- Grips the cut end of a toothed drive belt inside a small metal channel under a gantry carriage.
- Belt: AT5, 16 mm wide, pitch 5 mm. Teeth are 1.2 mm high and 2.5 mm wide at the tip, with 50° between flanks; the back is 1.5 mm thick. The teeth face down.
- Channel: open below, 16.6 mm wide inside and 24 mm long. The belt's back lies against its ceiling.
- The channel's sides have two cross holes for 2 mm pins, 10 mm apart along the belt and 4 mm below the ceiling. They lie 7.5 and 17.5 mm from the channel's inner end; the belt runs 2.5 mm past that end and is cut off there.
- The clamp may stand out of the channel by up to 3.5 mm at either end. Just past the outer end two screw heads lie 0.25 mm above the belt's back and reach 3 mm along it.
- The rail runs 7 mm below the ceiling and must not be touched.
- Pull on the belt end: 380 N at most, varying but never slack.
- Indoors, dry. Six go into every machine, 3,000 a year.

The belt must be held by its teeth, since friction on polyurethane would creep. Six gaps share the pull at 380 / 6 = 63 N a tooth, which makes the clamp 30 mm long.

It is sawn from aluminium flat bar, and the gaps are milled straight across with a 60° cutter. Each gap is 1.25 mm deep and 2.5 mm wide at its floor. At the tooth's tip that leaves 0.06 mm of play, and steady tension keeps it closed to one side.

Thickness follows from the channel. Below the ceiling come 1.5 mm of belt back and 4.5 mm of clamp, so the belt cannot climb out of the gaps and 1 mm remains above the rail. The 16 mm width slides in with 0.3 mm at each side.

The clamp is 6 mm longer than the channel: it stands out 2.5 mm at the inner end and 3.5 mm at the outer. Four gaps lie wholly under the ceiling, and half of the inner one. Over the outer gap the screw heads stop the belt after 0.25 mm, which leaves 0.95 mm of the tooth's height in the gap.

The two pin holes lie under the lands between gaps, not under the gaps. Under a gap only 0.25 mm of metal would remain above the pin; here the nearest corner of a gap is 0.8 mm away.

The part in FreeCAD (millimetres):

```python
"""Belt clamp, as it lies in the machine: x across the belt, y up, z along the belt from the carriage's middle.

The channel's ceiling is at y = 33.5 and the rail's top at y = 26.5; the channel reaches from z = 22.5 to 46.5.
"""

import FreeCAD as App
import Part
from FreeCAD import Vector
from math import radians, tan

LEFT = Vector(-1, 0, 0)
BELT_PITCH = 5
BELT_W = 16
BELT_TOOTH_W = 2.5
CLAMP_FROM = 20
CLAMP_FLOOR = 27.5
CLAMP_T = 4.5
CLAMP_TEETH = 6
CLAMP_GAP_DEPTH, CLAMP_FLANK = 1.25, 30  # the cutter's flank, for the belt's 25 degrees
CLAMP_PIN_D, CLAMP_PIN_H, CLAMP_PINS_AT = 2, 29.5, (30, 40)


def clamp_pin_holes(width):
    return [Part.makeCylinder(CLAMP_PIN_D / 2, width, Vector(width / 2, CLAMP_PIN_H, z), LEFT) for z in CLAMP_PINS_AT]


def clamp_section(x):
    floor = BELT_TOOTH_W / 2
    mouth = floor + CLAMP_GAP_DEPTH * tan(radians(CLAMP_FLANK))
    top = CLAMP_FLOOR + CLAMP_T
    end = CLAMP_FROM + CLAMP_TEETH * BELT_PITCH
    points = [Vector(x, CLAMP_FLOOR, CLAMP_FROM), Vector(x, top, CLAMP_FROM)]
    for k in range(CLAMP_TEETH):
        z = CLAMP_FROM + (k + 0.5) * BELT_PITCH
        points += [
            Vector(x, top, z - mouth),
            Vector(x, top - CLAMP_GAP_DEPTH, z - floor),
            Vector(x, top - CLAMP_GAP_DEPTH, z + floor),
            Vector(x, top, z + mouth),
        ]
    points += [Vector(x, top, end), Vector(x, CLAMP_FLOOR, end)]
    return Part.Face(Part.makePolygon(points + points[:1]))


clamp = clamp_section(-BELT_W / 2).extrude(Vector(BELT_W, 0, 0))
clamp = clamp.cut(clamp_pin_holes(BELT_W))

result = clamp
Part.show(result)
```
